This is the lower half of a single-use tissue cassette, 10 million a year; it carries a specimen through formalin, ethanol, xylene and 65 °C wax, then backs the wax block in a clamp that takes lengths of 40 to 41 mm and presses the ends with up to 60 N. With the origin under the middle of the rear face, y forward and z up, the lid rests at z = 5.8 and turns about y = 30.2, z = 4.6 on two R0.8 domes reaching x = ±13.67 unsprung; its ribs enter to x = ±13.05, and its 3.2 mm wide hook, outside the rear face, catches an edge at z = 4.2 and reaches 0.5 mm under it. Width is 28.5 ± 0.5 mm, the front end needs a 45° writing face, 30% of the floor must be open yet stop 1.2 mm fragments, and the maker's tools open in one line and fill no panel under 0.8 mm.

Xylene and hot wax rule out the cheap resins, so the base is injection moulded in acetal, with a 0.85 mm floor and 1 mm side walls.

Tapered slots, 5.2 x 1.0 mm, open 37% of the chamber floor. Round 1.2 mm holes with 0.8 mm between them would open about 29%.

The sockets are 0.3 mm deep, so the domes sit 0.12 mm sprung behind lips of 0.25 mm. Sloping grooves lead them in from the rim. The lips are shallow enough to strip off the core.

For the hook, a recess from below stops at z = 4.2 and a pocket from above passes it. Together they leave a 0.9 mm bar with a window beneath, and no steel moves sideways. The pocket is walled off from the chamber and drains through the floor.

Under the writing face a solid wedge would be over 3 mm thick and slow to cool, so it is hollowed to 0.9 mm, with two gussets and four vents. Two rear lugs and the label tip, 40.9 mm apart, meet the clamp clear of the catch.

CAD program (FreeCAD, mm):

```python
"""Base."""

import FreeCAD as App
import Part
from FreeCAD import Vector
from math import asin, degrees, radians, sqrt, tan

DRAFT, SHUT_OFF = 1, 3  # degrees: on walls, and where steel shuts on steel
EDGE_R = 0.25
SLOT_L, SLOT_TAPER = 5.2, 2
SLOT_W = 1  # leaves bars of 0.85; the thinnest acetal wall that the shop fills is 0.8
FLOOR_PITCH = 1.85
ROWS = 8
SPINE, BAR, CROSS_BAR = 1.6, 1, 1.5
FIELD_X = SPINE / 2 + 2 * SLOT_L + BAR
PIP_D, PIP_H = 1.6, 0.4  # behind the gate, whose stub lies in a dimple of the same size
LENGTH, WIDTH, HEIGHT, CORNER_R = 41, 28.5, 5.8, 0.8  # the length includes the lugs
LUG_W, LUG_OUT, LUG_Z, LUG_R = 4, 0.7, 4.7, 0.6
BODY_L, WALL = LENGTH - LUG_OUT, 1
LABEL_WALL, FLOOR = 0.9, 0.85
CHAMBER_X, CHAMBER_END, CHAMBER_R = WIDTH / 2 - WALL, 32.7, 0.5
FLOOR_MID, REAR_H = 16.9, 5.3
LABEL_ANGLE, TIP_H = 45, 0.4
DECK_END = BODY_L - (HEIGHT - TIP_H) / tan(radians(LABEL_ANGLE))
HOLLOW_W, GUSSET_X, GUSSET_T = 26.4, 7.7, 0.85  # under the label slope
VENT_W, VENT_L, VENT_PITCH, VENT_Y = 1.1, 0.9, 2, 34.1
POCKET_W, POCKET_L, POCKET_WALL = 5.7, 3.7, 0.8
POST_D, POST_X, POST_Y = 1.4, 2.3, 3.2  # at the pocket's corners
RECESS_W, RECESS_DEPTH = 4.3, 1.2
CATCH_Z, CATCH_T = 4.2, 0.9
SILL_Z, SILL_T = 2.5, 0.8
PIVOT_Y, PIVOT_DROP = 30.2, 1.2
PIVOT_Z = HEIGHT - PIVOT_DROP
DOME_R, SOCKET_DEPTH = 0.8, 0.3
SOCKET_X = CHAMBER_X + SOCKET_DEPTH - DOME_R
LIP, LEAD_R, LEAD_ANGLE = 0.25, 1, 25  # a groove leads each dome from the rim to the socket's lip, which strips off the core
LIP_X, LIP_Z = SOCKET_X + DOME_R - LIP, PIVOT_Z + sqrt(DOME_R**2 - (DOME_R - LIP)**2)


def rectangle(width, length, x=0, y=0):
    """Corners of a rectangle centred on x that starts at y, counter-clockwise."""
    return [
        Vector(x - width / 2, y, 0),
        Vector(x + width / 2, y, 0),
        Vector(x + width / 2, y + length, 0),
        Vector(x - width / 2, y + length, 0),
    ]


def outline(corners, z, r, inset):
    """A right-angled outline at height z, moved inward by inset, with its corners rounded by r before the move."""
    points, arcs = [], []
    for i, corner in enumerate(corners):
        back = (corners[i - 1] - corner).normalize()
        ahead = (corners[(i + 1) % len(corners)] - corner).normalize()
        turn = ahead.cross(back).z  # 1 at outer corners, -1 at inner ones
        point = corner + (back + ahead) * (turn * inset) + Vector(0, 0, z)
        radius = r - turn * inset
        points.append(point)
        arcs.append((
            point + back * radius,
            point + (back + ahead) * (radius * (1 - sqrt(0.5))),
            point + ahead * radius,
        ))
    if not r:
        return Part.makePolygon(points + points[:1])
    edges = []
    for i, arc in enumerate(arcs):
        edges.append(Part.Arc(*arc).toShape())
        edges.append(Part.LineSegment(arc[2], arcs[(i + 1) % len(arcs)][0]).toShape())
    return Part.Wire(edges)


def prism(corners, start, end, taper, r=0):
    """Extrudes a right-angled outline from height start to height end, narrowing by taper."""
    inset = abs(end - start) * tan(radians(taper))
    return Part.makeLoft([outline(corners, start, r, 0), outline(corners, end, r, inset)], True, True)


def above_label(drop=0):
    """The space above the label slope, lowered by drop."""
    space = Part.makeBox(2 * WIDTH, LENGTH, LENGTH, Vector(-WIDTH, -LENGTH / 2, -drop))
    space.Placement = App.Placement(Vector(0, DECK_END, HEIGHT), App.Rotation(Vector(1, 0, 0), -LABEL_ANGLE))
    return space


def slot_field(middle, pitch, keep_w):
    """Four columns of slots round a spine and a cross bar; the last row leaves keep_w free for the catch."""
    field = []
    for end in (-1, 1):
        for row in range(ROWS):
            y = middle + end * (CROSS_BAR / 2 + row * pitch + SLOT_W / 2) - SLOT_W / 2
            inner = keep_w / 2 if end < 0 and row == ROWS - 1 else SPINE / 2
            for x0, x1 in ((inner, SPINE / 2 + SLOT_L), (FIELD_X - SLOT_L, FIELD_X)):
                for side in (-1, 1):
                    field.append(rectangle(x1 - x0, SLOT_W, side * (x0 + x1) / 2, y))
    return field


def pip():
    """A low dome that stands on z = 0."""
    r = (PIP_D**2 / 4 + PIP_H**2) / (2 * PIP_H)
    return Part.makeSphere(r, Vector(0, 0, PIP_H - r), Vector(0, 0, 1), degrees(asin((r - PIP_H) / r)), 90, 360)


def catch_recess():
    """The recess under the catch bar, open below."""
    return prism(rectangle(RECESS_W, 2 * RECESS_DEPTH, 0, -RECESS_DEPTH), 0, CATCH_Z, SHUT_OFF)


# Body with the catch recess, label slope and corner lugs
base = prism(rectangle(WIDTH, BODY_L), HEIGHT, 0, DRAFT, CORNER_R)
base = base.cut(above_label())
base = base.cut(catch_recess())
recess_end = Vector(0, RECESS_DEPTH, 0)
bottom = [
    e for e in base.Edges
    if abs(e.CenterOfMass.z) < 0.01 and (e.CenterOfMass - recess_end).Length > 0.01
]
mouth = [
    e for e in base.Edges
    if 0 < e.CenterOfMass.y < EDGE_R and RECESS_W / 4 < abs(e.CenterOfMass.x) < RECESS_W / 2
]
base = base.makeFillet(EDGE_R, bottom + mouth)
lugs = []
for side in (-1, 1):
    corners = rectangle(LUG_W, LUG_OUT + 2 * WALL, side * (WIDTH - LUG_W) / 2, -LUG_OUT)
    lug = prism(corners, HEIGHT, LUG_Z, DRAFT, LUG_R)
    lugs.append(lug.makeFillet(EDGE_R, [e for e in lug.Edges if abs(e.CenterOfMass.z - LUG_Z) < 0.01]))
base = base.fuse(lugs).removeSplitter()

# Chamber round the catch pocket, and the low rear wall
chamber = [
    Vector(-CHAMBER_X, WALL, 0),
    Vector(-POCKET_W / 2, WALL, 0),
    Vector(-POCKET_W / 2, POCKET_L, 0),
    Vector(POCKET_W / 2, POCKET_L, 0),
    Vector(POCKET_W / 2, WALL, 0),
    Vector(CHAMBER_X, WALL, 0),
    Vector(CHAMBER_X, CHAMBER_END, 0),
    Vector(-CHAMBER_X, CHAMBER_END, 0),
]
base = base.cut(prism(chamber, HEIGHT, FLOOR, DRAFT, CHAMBER_R)).removeSplitter()
base = base.makeFillet(EDGE_R, [e for e in base.Edges if abs(e.CenterOfMass.z - FLOOR) < 0.01])
rear = []
for side in (-1, 1):
    corners = rectangle(CHAMBER_X - POCKET_W / 2, 4 * WALL, side * (CHAMBER_X + POCKET_W / 2) / 2, -2 * WALL)
    rear.append(prism(corners, HEIGHT, REAR_H, DRAFT))
base = base.cut(rear).removeSplitter()
label_normal = Vector(0, tan(radians(LABEL_ANGLE)), 1).normalize()
label_point = Vector(0, DECK_END, HEIGHT)
rim = [
    e for e in base.Edges
    if all(abs(v.Point.z - HEIGHT) < 1e-4 for v in e.Vertexes)
    or all(abs((v.Point - label_point).dot(label_normal)) < 1e-4 for v in e.Vertexes)
]
base = base.makeFillet(EDGE_R, rim)
posts = []
for side in (-1, 1):
    post = Part.makeCone(POST_D / 2 + HEIGHT * tan(radians(DRAFT)), POST_D / 2, HEIGHT)
    post = post.makeFillet(EDGE_R, [e for e in post.Edges if abs(e.CenterOfMass.z - HEIGHT) < 0.01])
    # The seam lies inside the pocket's wall
    post.Placement = App.Placement(Vector(side * POST_X, POST_Y, 0), App.Rotation(Vector(0, 0, 1), -90))
    posts.append(post)
base = base.fuse(posts).removeSplitter()

# Catch: the pocket from above and the recess from below leave the bar, the window and a sill
# Behind the sill the pocket drains through the floor
for start, end in ((CATCH_T, SILL_Z), (RECESS_DEPTH + SILL_T, 0)):
    corners = rectangle(POCKET_W - 2 * POCKET_WALL, POCKET_L - POCKET_WALL - start, 0, start)
    base = base.cut(prism(corners, HEIGHT, end, DRAFT / 2)).removeSplitter()

# Hollow under the label, with two gussets
side_w = HOLLOW_W / 2 - GUSSET_X - GUSSET_T / 2
side_x = (HOLLOW_W - side_w) / 2
hollow = []
for width, x in ((side_w, -side_x), (2 * GUSSET_X - GUSSET_T, 0), (side_w, side_x)):
    corners = rectangle(width, BODY_L - CHAMBER_END, x, CHAMBER_END + LABEL_WALL)
    hollow.append(prism(corners, 0, HEIGHT - LABEL_WALL, DRAFT / 2).cut(above_label(LABEL_WALL)))
base = base.cut(hollow)

# Vents in the deck
vents = []
for gusset in (-GUSSET_X, GUSSET_X):
    for x in (gusset - VENT_PITCH / 2, gusset + VENT_PITCH / 2):
        corners = rectangle(VENT_W, VENT_L, x, VENT_Y - VENT_L / 2)
        vents.append(prism(corners, HEIGHT, HEIGHT - LABEL_WALL, SHUT_OFF))
base = base.cut(vents)

# Floor slots, gate pip and dimple
slots = [prism(corners, FLOOR, 0, SLOT_TAPER) for corners in slot_field(FLOOR_MID, FLOOR_PITCH, POCKET_W + WALL)]
base = base.cut(slots)
base = base.fuse(pip().translated(Vector(0, FLOOR_MID, FLOOR))).removeSplitter()
base = base.cut(pip().translated(Vector(0, FLOOR_MID, 0)))

# Pivot sockets and their lead-in grooves
socket = Part.makeSphere(DOME_R)
socket.Placement = App.Placement(Vector(SOCKET_X, PIVOT_Y, PIVOT_Z), App.Rotation(Vector(0, 1, 0), 90))
groove = Part.makeCylinder(LEAD_R, 2 * PIVOT_DROP, Vector(LEAD_R, 0, -PIVOT_DROP))
groove.Placement = App.Placement(
    Vector(LIP_X, PIVOT_Y, LIP_Z),
    App.Rotation(Vector(0, 1, 0), LEAD_ANGLE) * App.Rotation(Vector(0, 0, 1), 180),
)
socket = socket.fuse(groove)
base = base.cut([socket, socket.mirror(Vector(0, 0, 0), Vector(1, 0, 0))]).removeSplitter()

result = base
Part.show(result)
```
